This cap closes the top of a small air silencer on a seawater skimmer, and 1,000 are needed a year. It hangs in a round recess, 37.4 mm wide and 1 mm deep, in the underside of a holder; the recess's floor is the datum, and depths run down from it. An air intake tube, 10 mm outside and 6 mm inside, comes down through a 10.6 mm hole in the holder, 6.5 mm off the cap's axis, and ends at 4 mm; it must turn and lift out by hand without leaking air. In line below it an inner pipe, 8 mm outside and 5 mm inside, starts at 5.5 mm, and the silencer's shell, 31 mm outside with a 2 mm wall, starts at 7 mm on the cap's own axis.

Three tubes meet in one short piece, so the depths have to stack up. PVC sheet of 10 mm, routed to a 37 mm disc, is enough.

From the top, a 10.6 mm seat takes the intake tube to 4 mm. Round it, a groove 13.2 mm wide and 2.8 mm deep holds a 9.5 x 2 mm O-ring. It leaves 1.6 mm for the 2 mm cord, a 20% squeeze that seals but lets the tube turn. The groove is open at the top face, so it is easy to cut, and the holder closes it once the cap is cemented in.

From below, an 8.2 mm seat 4.5 mm deep takes the inner pipe. A web of 1.5 mm stays between the two seats, with a 6 mm hole for the air. The shell is cemented in a ring groove 3 mm deep and 31.4 mm outside.

CAD program (CadQuery, mm):

```python
"""Silencer cap, drawn upside down: z is the depth below the recess's floor. Its face at z = 0 is cemented into the holder's recess, which closes the groove for the O-ring of the air intake tube (HOOK)."""

import cadquery as cq

PLATE = 10
WALL = 3
EDGE = 1  # chamfer on sheet
SNUG, FIT, PLAY = 0.2, 0.4, 0.6  # on the diameter: between turned or moulded faces; at routed faces and raw tube; loose
CORD = 2
SQUEEZE = 0.2
GLAND = 1.4
SILENCER_CAP_D = 37
SHELL_TOP_D = 31
SHELL_SEAT = 3
PIPE_D = 8
PIPE_OFFSET = 6.5
PIPE_SEAT = 4.5
HOOK_D = 10
HOOK_WALL = 2
HOOK_SEAT = 4

result = (
    cq.Workplane("XY")
    .circle(SILENCER_CAP_D / 2)
    .extrude(PLATE)
    .faces(">Z")
    .edges()
    .chamfer(EDGE / 2)
    .copyWorkplane(cq.Workplane("XY", origin=(0, 0, PLATE)))
    .circle((SHELL_TOP_D + FIT) / 2)
    .circle((SHELL_TOP_D + FIT) / 2 - WALL)
    .cutBlind(-SHELL_SEAT)
    .pushPoints([(PIPE_OFFSET, 0)])
    .cboreHole(HOOK_D - 2 * HOOK_WALL, PIPE_D + SNUG, PIPE_SEAT)
    .copyWorkplane(cq.Workplane("XY"))
    .pushPoints([(PIPE_OFFSET, 0)])
    .circle((HOOK_D + PLAY) / 2)
    .cutBlind(HOOK_SEAT)
    .pushPoints([(PIPE_OFFSET, 0)])
    .circle(HOOK_D / 2 + CORD * (1 - SQUEEZE))
    .cutBlind(GLAND * CORD)
)
```
